Every SFP+ module in a six-port cage gives off 1.5 W through its top, and this part, 300,000 a year, carries it into air flowing front to rear at 1.5 m/s, at no more than 15 K above that air. It works through a window in the 0.25 mm roof, 12.35 to 43.25 mm from the mouth and 8.1 wide with 0.3 corners; the module slides in from the mouth with its top 0.4 mm under the roof's inner face, ±0.15, and must lift the part by itself. On the roof a stop stands at 10.45 mm and a lip 0.25 thick starts at 44.2; neighbours follow at 14.25 mm pitch, and there are 12 mm of height. A clip presses down at 13 and 45 mm, 3 mm either side of centre, and two light pipes 2 mm wide run lengthwise at the same offset, from 4.3 mm above the roof. The clip's frame lies over the part from 1.95 mm above the roof, and its opening for fins is 10.6 mm wide. Six sinks should weigh less than 25 g.

The top of the module moves by 0.3 mm between ports, so the sink rides on it. A boss 7.8 mm wide hangs 0.75 mm into the port, which leaves 0.35 mm of nominal lift, and a 30-degree ramp at its front lets the module raise it.

The sink is about 1,080 mm³: 2.9 g in aluminium, but 9.6 g in copper, far over the limit for six. Aluminium 6063 also extrudes well. The bar has base, boss and four fins; cross-cutting turns the fins into 40 pins 1 mm square. The boss is then cut back and ramped, and the sink anodised black.

The fins leave 2.4 mm for each light pipe, and the base is bare at both ends for the clip. A shallow relief clears the lip. Pins and base give about 1,630 mm²; at an assumed 70 W/m²K that means 13 K, to be tested with the dry contact.

CAD program (CadQuery, mm):

```python
"""Heat sink. Riding sink: the fins are cross-cut into pins, and the boss is cut back and ramped.

x runs from the mouth to the rear, and z from the roof's outer face down into the port, so the fins point to -z.
"""

from math import radians, tan
import cadquery as cq

T = 0.25
COVER_X = 44.2
BASE_X, BASE_END, BASE_W, BASE_T, SINK_H = 10.5, 48.5, 13.6, 1.2, 8.4
FIN_Y, FIN_T, ROWS, ROW_X, ROW_PITCH, CUT_DEPTH = (-4.7, -1.3, 1.3, 4.7), 1, 10, 14.7, 3.25, 0.15
BOSS_END = 43.1
BOSS_W = 7.8
BOSS_X, BOSS_H, RAMP, LIP_RELIEF = 12.5, 1, 30, 0.3  # lead-in for the module, and room for the lip on the roof

first, last = ROW_X - FIN_T / 2, ROW_X + (ROWS - 1) * ROW_PITCH + FIN_T / 2
ramp_end = BOSS_X + (BOSS_H - T) / tan(radians(RAMP))

base = cq.Workplane("XY", origin=(BASE_X, 0, -BASE_T)).box(
    BASE_END - BASE_X, BASE_W, BASE_T, centered=(False, True, False)
)
boss = (
    cq.Workplane("XZ")
    .polyline([(BOSS_X, 0), (BOSS_X, T), (ramp_end, BOSS_H), (BOSS_END, BOSS_H), (BOSS_END, 0)])
    .close()
    .extrude(BOSS_W / 2, both=True)
)
fins = (
    cq.Workplane("XY", origin=(0, 0, -SINK_H))
    .pushPoints([((first + last) / 2, y) for y in FIN_Y])
    .rect(last - first, FIN_T)
    .extrude(SINK_H - BASE_T)
)
cross_cuts = (
    cq.Workplane("XY", origin=(0, 0, -SINK_H))
    .pushPoints([(ROW_X + (i + 0.5) * ROW_PITCH, 0) for i in range(ROWS - 1)])
    .rect(ROW_PITCH - FIN_T, BASE_W)
    .extrude(SINK_H - BASE_T + CUT_DEPTH)
)
lip_relief = cq.Workplane("XY", origin=(COVER_X - LIP_RELIEF, 0, -LIP_RELIEF)).box(
    BASE_END - COVER_X + LIP_RELIEF, BASE_W, LIP_RELIEF, centered=(False, True, False)
)

result = base.union(boss).union(fins).cut(cross_cuts).cut(lip_relief)
```
